- Shuts the front end winding of a servo motor off from a brake that turns just ahead of it, and keeps the brake's leads away from the moving parts.
- Datum: the stator core's front face; distances run forward from it, about the motor's axis.
- End winding: radius 57.8 to 75.6, reaching 34.3 mm forward.
- An insulating disc, 157 mm across and 1 mm thick, lies on the core. The core's face is free from there to radius 82.
- Brake: armature 150 mm across, its rear face at 41.7; hub flange 102 across, reaching back to 34.9; fixed body from 48 onward, 150 across; the block by which its leads leave stands out to radius 83.2, from 55 onward.
- The rotor, 106.4 mm across, is pushed through from the front.
- Two leads, 1.5 mm thick, run lengthwise at radius 81.7.
- Class F heat, 155 C; brake dust.
- 3,000 a year.

The space between winding and armature is 7.4 mm, and the wall in it must insulate at 155 C. I mould it in glass-filled PPS.

A 2 mm web stands 35 to 37 mm ahead of the core. That leaves 0.7 mm to the winding and 4.7 mm to the armature. Its hole is 110.8 mm across, so the rotor passes with 2.2 mm all round. A lip, 30 mm long, runs back from the hole between winding and rotor, its wall thinning from 1.8 to 1.2 mm. It ends 5 mm from the core, 2 mm clear of the slot wedges. A lip of 8 mm is too short to keep brake dust out: behind it the winding's inner side lies open for 27 mm. The lip keeps 0.6 mm to the winding, so it stays clear when the cap sits 0.35 mm off centre.

The outer wall, 160.8 mm across, stands on the core round the insulating disc and is bonded there. It also runs forward as a skirt to 52 mm, 4 mm past the front of the armature gap, so the leads outside it cannot reach the armature.

Round the insulating disc the wall's rear rim is 157.7 mm across inside, which gives 0.35 mm of play a side. A moulding this wide varies by some 0.3 mm either way, so with a play of only 0.05 mm many caps would land on the disc and not on the core.

The mould parts at the web: the outer wall thins from 2.2 mm there to 1.5 mm at the front rim and 1.2 mm at the rear one.

The part in FreeCAD (millimetres):

```python
"""Winding cap. It shuts the front end turns off from the brake, and its skirt keeps the brake's leads off the armature. z = 0 on the web's front, 37 ahead of the core's face, and z runs back toward the core. Names in _AT are distances behind the motor's flange face."""

import math

import FreeCAD as App
import Part
from FreeCAD import Vector

CORE_AT = 96
COIL_RISE = 26
COIL_NOSE = 8
END_TURN_L = COIL_RISE + COIL_NOSE
SHROUD_D, SHROUD_T, SHROUD_PLAY, SHROUD_SKIRT_AT, SHROUD_BORE, SHROUD_LIP = 160.8, 2, 1, 44, 110.8, 30  # the cap over the front end turns
SHROUD_WEB_AT = CORE_AT - END_TURN_L - SHROUD_PLAY - SHROUD_T


def section(points):
    """A closed outline; a third number rounds that corner."""
    outline = [Vector(p[0], 0, p[1]) for p in points]
    corners = []
    for i, (p, corner) in enumerate(zip(points, outline)):
        if len(p) == 2:
            corners.append([corner])
            continue
        radius = p[2]
        before = (outline[i - 1] - corner).normalize()
        after = (outline[(i + 1) % len(outline)] - corner).normalize()
        half = before.getAngle(after) / 2
        setback = radius / math.tan(half)
        middle = corner + (before + after).normalize() * (radius / math.sin(half) - radius)
        corners.append([corner + before * setback, middle, corner + after * setback])
    edges = []
    for a, b in zip(corners, corners[1:] + corners[:1]):
        if len(a) == 3:
            edges.append(Part.Arc(*a).toShape())
        edges.append(Part.LineSegment(a[-1], b[0]).toShape())
    return Part.Face(Part.Wire(edges))


out, bore, rim, skirt = SHROUD_D / 2, SHROUD_BORE / 2, CORE_AT - SHROUD_WEB_AT, SHROUD_SKIRT_AT - SHROUD_WEB_AT
inside, draft, lip = out - SHROUD_T - 0.2, 0.35, SHROUD_T + SHROUD_LIP
cap = section([(bore, 0), (inside, 0, 1), (inside + draft, skirt), (out - draft, skirt), (out, 0), (out - draft, rim), (inside + 0.65, rim), (inside, SHROUD_T, 1),  # the rear rim has 0.35 of play a side round the insulating disc
               (bore + SHROUD_T - 0.2, SHROUD_T, 1), (bore + SHROUD_T - 0.5, lip), (bore + 0.3, lip)]).revolve(Vector(0, 0, 0), Vector(0, 0, 1), 360)

result = cap
Part.show(result)
```
